- Job: hold the electronics of a one-seat electric aircraft between two sloping struts behind the seat, all facing aft toward a service hatch.
- Struts: 25 mm square tube, 1.5 mm wall, centres at x = ±300 mm from the panel's middle. The panel lies on their forward face.
- Circuit board, 190 × 150 mm, in the middle: six M3 supports at x = -90, 0, 90 and y = ±70.
- Battery, 110 × 70 mm, at (-190, 45): four M4 threads, 92 × 52 mm apart.
- Flight controller, 90 × 60 mm, at (180, 50), on soft mounts: four M4 studs, 72 × 42 mm apart.
- Radio, 70 × 44 mm, at (180, -50): four M4 threads, 52 × 26 mm apart.
- All units together weigh about 1 kg; a hard landing multiplies that by six.
- 100 a year.

A thin plate has to span 600 mm without shaking its electronics. I use 1.2 mm 5052-H32, cut by laser, folded and anodised.

The panel is 625 mm wide, which brings its ends flush with the struts' outer faces. It is 230 mm high, with a 15 mm flange along the top and bottom edges. The flanges point forward, so they stay clear of the units and of the struts. With 59 N in the middle of the span the moment is 8.8 N m. The flanges alone offer 90 mm³ and see 98 MPa, about half the yield.

Four blind rivets, at x = ±300 and y = ±80, hold it, as the struts' thin walls take no thread. The units are screwed on through clearance holes.

A 130 × 80 mm window under the battery, where nothing is mounted, saves about 30 g.

The model, in CadQuery:

```python
"""Avionics panel."""

import cadquery as cq

CLEARANCE = {3: 3.4, 4: 4.5, 5: 5.5, 6: 6.6, 8: 9}  # ISO 273 medium
TRUSS_X = 300
SHEET = 1.2
SHEET_CORNER_R = 5
BEND_R = 2.5
PANEL = (625, 230)
PANEL_FLANGE = 15
PANEL_RIVETS = 160
HUB_SCREWS = (90, 140, 3, 2)
CONTROLLER = (90, 60, 24)
CONTROLLER_AT = (180, 50)
RADIO, RADIO_AT = (70, 44, 18), (180, -50)
AUX_BATTERY, AUX_BATTERY_AT = (110, 70, 40), (-190, 45)
UNIT_SCREW_INSET = 9
RIVET_HOLE = 4.9


def grid(pitch_x, pitch_y, count_x=2, count_y=2, at=(0, 0)):
    return [(at[0] + pitch_x * (i - (count_x - 1) / 2), at[1] + pitch_y * (j - (count_y - 1) / 2)) for i in range(count_x) for j in range(count_y)]


def unit_screws(size, at=(0, 0)):
    return grid(size[0] - 2 * UNIT_SCREW_INSET, size[1] - 2 * UNIT_SCREW_INSET, at=at)


PANEL_UNIT_SCREWS = unit_screws(RADIO, RADIO_AT) + unit_screws(AUX_BATTERY, AUX_BATTERY_AT)
DAMPERS = unit_screws(CONTROLLER, CONTROLLER_AT)

inside = (
    cq.Workplane("XY", origin=(0, 0, SHEET))
    .box(PANEL[0], PANEL[1] - 2 * SHEET, PANEL_FLANGE - SHEET, centered=(True, True, False))
    .edges("|X and <Z")
    .fillet(BEND_R)
)

window = (
    cq.Workplane("XY", origin=(AUX_BATTERY_AT[0], -50, 0))
    .box(130, 80, SHEET, centered=(True, True, False))
    .edges("|Z")
    .fillet(20)
)

panel = (
    cq.Workplane("XY")
    .box(PANEL[0], PANEL[1], PANEL_FLANGE, centered=(True, True, False))
    .edges("|X and <Z")
    .fillet(BEND_R + SHEET)
    .cut(inside)
    .edges("|Y and >Z")
    .fillet(SHEET_CORNER_R)
    .cut(window)
)

result = (
    panel.copyWorkplane(cq.Workplane("XY", origin=(0, 0, SHEET)))
    .pushPoints(grid(2 * TRUSS_X, PANEL_RIVETS))
    .hole(RIVET_HOLE)
    .pushPoints(grid(*HUB_SCREWS))
    .hole(CLEARANCE[3])
    .pushPoints(PANEL_UNIT_SCREWS + DAMPERS)
    .hole(CLEARANCE[4])
)
```
